- Supports one end of a hardened 2 mm axle, ground to m6 (2.002 to 2.008 mm), in a glass-filled nylon moulding. One sits at each end of the axle, so 600,000 a year.
- The axle enters up to 1.8 mm, and at least 1.5 mm at the loaded end. It must slide in by hand at assembly.
- Sideways load: 250 N at worst, for moments.
- A steel gear with a 2.03 mm bore turns against the bush's open face, greased, at up to 3,200 rpm.
- The moulding has room for a blind seat up to 5.5 mm across. The open face must stand 0.1 to 0.2 mm proud of it.

Straight on the nylon, the axle would press with 250 / (2 × 1.5) = 83 MPa. A bush 5 mm across and 1.8 mm long, of which 1.4 mm bears between the chamfers, brings that down to 250 / (5 × 1.4) = 36 MPa.

Free-cutting brass suits an automatic lathe, and it makes a fair running face for the steel gear. The 2.01 mm bore lets the axle slide in without adding much play. The thickest axle has only 0.002 mm to spare in it, so the bore is held to +0.01/-0 mm. A 0.15 mm countersink at the open face leads it in.

The outside is knurled and goes into a seat 0.05 mm smaller, so it grips the plastic. A chamfer on the inner end starts it straight. The bush has no flange: its own end face is the thrust face, and the depth of the seat sets how proud it stands.

The model, in CadQuery:

```python
"""Centre bush."""

import cadquery as cq

EDGE_BREAK = 0.15
CENTRE_AXLE_D = 2
SLIDING = 0.01
CENTRE_BUSH = (5, CENTRE_AXLE_D + SLIDING)
BUSH_L = 1.8


def knurled_bush(outside, bore):
    """The axle enters at z = 0."""
    return (
        cq.Workplane("XY")
        .circle(outside / 2)
        .extrude(BUSH_L)
        .faces(">Z")
        .edges()
        .chamfer(EDGE_BREAK)
        .faces("<Z")
        .workplane(origin=(0, 0, 0))
        .cskHole(bore, bore + 2 * EDGE_BREAK, 90)
    )


result = knurled_bush(*CENTRE_BUSH)
```
